The gripping pad on the first bone of a prosthetic finger must go on and come off without screws; four fingers in ten hands a year make 40. It sits on an arched saddle from x = 14 to 29.5 mm from the knuckle, 15.1 mm wide, with upright sides up to z = 1 mm and its crown at 7.55 mm on the palm side. Each side of the saddle has a pocket 6.4 mm long, centred at x = 21.75, from z = −1.7 to −0.05 and about 0.6 mm deep. The finger may be 18 mm wide. The pad bears its share of a 500 g bottle and presses of 20 N.

A load on the pad pushes it onto its saddle, so the fastening only has to keep it from falling off. Two barbs do that, one inside each rim. They are 6 mm long, 1.4 mm high, and stand in by 0.45 mm. With 0.05 mm of fit to the saddle each side springs out 0.4 mm going on.

The pad is an open arch with a 1.4 mm wall, 18 mm wide, with its crown at z = 9 mm. It follows the saddle closely, so a press is carried by the bone under it and not by bending the arch. Both ends are cut on a curve and overhang the saddle a little.

It is filament printed in ABS and painted white. It stands on end in the printer: the sides then flex along the layers. Printed crown up, the snap would pull the layers apart.

CAD program (OpenSCAD, mm):

```openscad
// First pad.

$fn = 96;

SHELL_HALF = 9;
SHELL_WALL = 1.4;

BARB = 0.45;
BARB_H = 1.4;
BARB_L = 6;
FIRST_PAD = [SHELL_HALF, -1.5, 1, 9, [14, 29.5]];  // half width, rim, side, crown, span
FIRST_PAD_EDGE = [[[14, -1.8], [13, 0.1], [11, 9.3]], [[30.5, 9.3], [33, 0.1], [32, -1.8]]];

pad = FIRST_PAD;
edge = FIRST_PAD_EDGE;

half = pad[0];
rim = pad[1];
span = pad[4];
inside = half - SHELL_WALL;
middle = (span[0] + span[1]) / 2;

// A parabola through three points, paced by the distances between them.
function curve(run, steps = $fn / 2) =
    let (a = run[0], b = run[1], c = run[2],
         m = norm(b - a) / (norm(b - a) + norm(c - b)))
    [for (i = [0:steps]) let (t = i / steps)
        a * (1 - t) * (m - t) / m
        + b * t * (1 - t) / (m * (1 - m))
        + c * t * (t - m) / (1 - m)];

// A side view (x, z), a half width to each side.
module across(width)
    rotate([90, 0, 0])
        linear_extrude(2 * width, center = true)
            children();

// An end view (y, z), from x to x.
module along(x0, x1)
    translate([x0, 0, 0])
        rotate([90, 0, 90])
            linear_extrude(x1 - x0)
                children();

// The end view of a pad, or of the room inside it.
module pad_section(pad, inset = 0) {
    half = pad[0] - inset;
    rim = pad[1] - (inset > 0 ? 3 : 0);
    side = pad[2];
    crown = pad[3] - inset;
    steps = $fn / 2;
    polygon(concat(
        [for (i = [0:steps]) let (a = 180 * i / steps)
            [half * cos(a), side + (crown - side) * sin(a)]],
        [[-half, rim], [half, rim]]
    ));
}

module barb()
    polygon([
        [inside + 0.3, rim],
        [inside, rim],
        [inside - BARB, rim + BARB_H - 0.4],
        [inside - BARB, rim + BARB_H],
        [inside + 0.3, rim + BARB_H]
    ]);

union() {
    intersection() {
        difference() {
            along(span[0] - 5, span[1] + 7.5) pad_section(pad);
            along(span[0] - 6, span[1] + 8.5) pad_section(pad, SHELL_WALL);
        }
        across(half + 1) polygon(concat(curve(edge[0]), curve(edge[1])));
    }
    // barbs
    for (side = [0, 1])
        mirror([0, side, 0])
            along(middle - BARB_L / 2, middle + BARB_L / 2) barb();
}
```
